- Carries the emergency stop button and the lidar on top of an indoor cleaning robot, and passes up through a hole in its lid.
- Datum: the stop button's axis, on the upper face of a 3 mm plastic deck; x runs rearward.
- Deck: 4.5 mm holes at (−56, 0) and (110, ±56), reached from below. A cable opening runs along the centre line; the kerb round it is 16 mm high and 53 wide, and reaches from x = −26 to x = 145.
- Lid: its hole is an oblong of 48 mm radius about x = 0 and x = 101. Its upper face is 61 above the deck at x = 0 and rises rearward by 2.3°. The lid ends at x = 117, where a fixed strip takes over and closes the hole; it swings up round this part on hinges at x = 140, 48 above the deck.
- Stop button: 22 mm operator, head 30 across and 22 high, 34 deep below its panel. It is struck by hand.
- Lidar: axis at x = 101, base 64 across and 20 high, four M3 threads on a 36 mm square, plug underneath, 16 behind its axis. It must see all round over the lid.
- Splashed with water. 2,000 a year.

One ABS moulding, drawn upward, holds both units and hides their cables. It is a hollow shell with 2.5 mm walls, open below, so it stands over the deck's kerb. Its sides have 1° of draft and clear the lid's hole by about 1 mm at the top.

The top follows the lid's slope, 2 mm proud of it. The stop button stands in a dish whose floor is 45 above the deck. The head then rises only about 4 mm over the top, while the dish, 46 across at its floor, leaves room for fingers. The dish has no drain and can hold water about 17 mm deep, which a merely splash-proof stop button wouldn't keep out. So the one bought must be sealed to IP67 at its front, with its gasket on the dish's floor; the brief's 22 mm size alone doesn't ensure that.

The lidar sits in a 65 mm well, 52 above the deck. Its base ends flush with a round plinth at 72, which is 7 above the lid there, so the beam passes over. A 22 mm hole in the well's floor lets the plug through. Splashed water enters the 0.5 mm gap round the lidar's base, and over a plain floor it would run through this hole and the screw holes into the cable opening. So the well's floor has a recess 1 mm deep round its edge, from 56 across out to the well's wall, which leaves 1.5 mm of floor there. It takes a ring of closed-cell foam under the base, 64 across outside, 56 inside and 2 thick, squeezed to 1. The middle of the floor stays at 52 and bears the base, so the screws neither crush the foam nor tilt the lidar. The gap then holds water up to 20 mm deep, so the lidar's housing must be watertight to the top of its base.

Three feet reach out to the deck's holes. Their bosses have blind 3.4 mm pilots for tapping screws from below, so no screw shows and no water runs down a thread.

The model, in build123d:

```python
"""Island, drawn in the robot's coordinates: the brief's datum lies at (372, 0, 483), and z points up."""

from functools import cache
from math import acos, atan2, copysign, cos, degrees, hypot, radians, sin, tan
from build123d import *

WALL = 3
DRAFT = 1
RIB_DRAFT = 0.6
TOP_Z, TOP_SLOPE = 474, 2.3  # a plane parallel to the lid's upper face, 55 below it
TOP = Plane(Pos(0, 0, TOP_Z) * Rot(0, -TOP_SLOPE, 0))
TOP_DECK_Z = 480
STOP_X, LIDAR_X, ISLAND_R, ISLAND_TOP, DISH_R, DISH_Z = 372, 473, 47, 57, 36, 528
PLINTH_Z = 555
LIDAR_Z = 535
M3 = 3.4
PILOT = 3.4
THIN = 2.5
ADD = Mode.ADD
CUT = Mode.SUBTRACT
Z = Vector(0, 0, 1)
FAR = 700


def level(z):
    """Sketch plane with x, y; extrudes up."""
    return Plane.XY.offset(z)


def polar(radius, angle, centre=(0, 0)):
    return centre[0] + radius * cos(radians(angle)), centre[1] + radius * sin(radians(angle))


def figure(points, r=0):
    """Sketch of a polygon; a third number in a point is that corner's own radius."""
    with BuildSketch(mode=Mode.PRIVATE) as s:
        area = sum(a[0] * b[1] - a[1] * b[0] for a, b in zip(points, [*points[1:], points[0]]))
        Polygon(*[p[:2] for p in (points if area > 0 else points[::-1])], align=None)
        for p in points:
            if radius := p[2] if len(p) > 2 else r:
                fillet(s.vertices().sort_by_distance((p[0], p[1], 0))[0], radius)
    return s.sketch.face()


def oblong(u, v, r=0, grow=0):
    """Sketch of a rectangle between two ranges."""
    (u0, u1), (v0, v1) = sorted(u), sorted(v)
    return figure([(u0 - grow, v0 - grow), (u1 + grow, v0 - grow), (u1 + grow, v1 + grow), (u0 - grow, v1 + grow)], r and r + grow)


def hull(circles, grow=0):
    """Sketch of a band round circles (u, v, radius), given anticlockwise."""
    runs = []
    for (u0, v0, r0), (u1, v1, r1) in zip(circles, [*circles[1:], circles[0]]):
        out = degrees(atan2(v1 - v0, u1 - u0) - acos((r0 - r1) / hypot(u1 - u0, v1 - v0)))
        runs.append((polar(r0 + grow, out, (u0, v0)), polar(r1 + grow, out, (u1, v1)), out))
    edges = []
    for before, after, (u, v, r) in zip([runs[-1], *runs], runs, circles):
        edges += [Edge.make_three_point_arc(before[1], polar(r + grow, before[2] + (after[2] - before[2]) % 360 / 2, (u, v)), after[0]), Edge.make_line(*after[:2])]
    return Face(Wire(edges))


def prism(plane, sketch, depth, mode=ADD):
    extrude(plane * sketch, amount=depth, dir=plane.z_dir, mode=mode)


def tapered(plane, sketch, depth, draft=DRAFT, grow=0, mode=ADD):
    """Drafted extrusion of sketch(grow), which narrows away from the plane."""
    loft([plane * sketch(grow), plane.offset(depth) * sketch(grow - abs(depth) * tan(radians(draft)))], ruled=True, mode=mode)


def rod(at, way, d, length, mode=ADD, draft=0):
    """A round boss or bore from a point; with draft it widens along its way."""
    plane, far = Plane(origin=at, z_dir=way), d / 2 + length * tan(radians(draft))
    add(Solid.make_cone(d / 2, far, length, plane) if draft else Solid.make_cylinder(d / 2, length, plane), mode=mode)


def holes(plane, points, d, depth):
    """A pattern of holes from a plane; a negative depth goes behind it."""
    way = plane.z_dir * copysign(1, depth)
    add([Solid.make_cylinder(d / 2, abs(depth), Plane(origin=plane.from_local_coords(tuple(p)), z_dir=way)) for p in points], mode=CUT)


def turned(profile, at=(0, 0, 0), way=Z, mode=ADD):
    """Revolves a profile of (radius, height) about an axis."""
    seat = Plane(origin=at, z_dir=way)
    revolve(seat.location * (Plane.XZ * figure(profile)), Axis(at, way), mode=mode)


ISLAND_SCREWS = [(316, 0), (482, -56), (482, 56)]


def island_outline(grow=0):
    return hull([(STOP_X, 0, ISLAND_R), (LIDAR_X, 0, ISLAND_R)], grow)


@cache
def island_body(depth=0):
    foot = TOP_DECK_Z + WALL - depth
    with BuildPart(mode=Mode.PRIVATE) as p:
        tapered(level(foot), island_outline, 80, DRAFT, 1.2 - depth)
        prism(TOP.offset(ISLAND_TOP - depth), oblong((0, FAR), (-99, 99)), 50, CUT)
        turned([(0, 540), (45.5 - depth, 540), (45 - depth, PLINTH_Z - depth, 3 - depth), (0, PLINTH_Z - depth)], (LIDAR_X, 0, 0))
        turned([(0, DISH_Z - depth), (23 + depth / 2, DISH_Z - depth), (DISH_R + 9 + depth / 2, 558 - depth), (0, 558 - depth)], (STOP_X, 0, 0), mode=CUT)
        rod((LIDAR_X, 0, LIDAR_Z - depth), Z, 65 + 2 * depth, 30, CUT, DRAFT)
    return p.part


LIDAR_SCREWS = [(x, y) for x in (-18, 18) for y in (-18, 18)]

foot = TOP_DECK_Z + WALL
with BuildPart() as p:
    add(island_body())
    for x, y in ISLAND_SCREWS:  # feet
        prism(level(foot), hull([(x, y, 6), (min(max(x, STOP_X - 30), LIDAR_X), y / 2, 6)]), THIN)
        rod((x, y, foot + 13), -Z, 8, 11, draft=DRAFT)
        rod((x, y, foot), Z, PILOT, 11, CUT, -RIB_DRAFT)
    add(island_body(THIN), mode=CUT)
    turned([(28, LIDAR_Z - 1), (32.4, LIDAR_Z - 1), (32.5, LIDAR_Z), (27.9, LIDAR_Z)], (LIDAR_X, 0, 0), mode=CUT)  # recess for the foam ring under the lidar's base
    holes(level(DISH_Z), [(STOP_X, 0)], 22.3, -5)  # IEC 60947 22 mm operator
    holes(Plane((LIDAR_X, 0, LIDAR_Z)), LIDAR_SCREWS, M3, -5)
    holes(level(LIDAR_Z), [(LIDAR_X + 16, 0)], 22, -5)

result = p.part
```
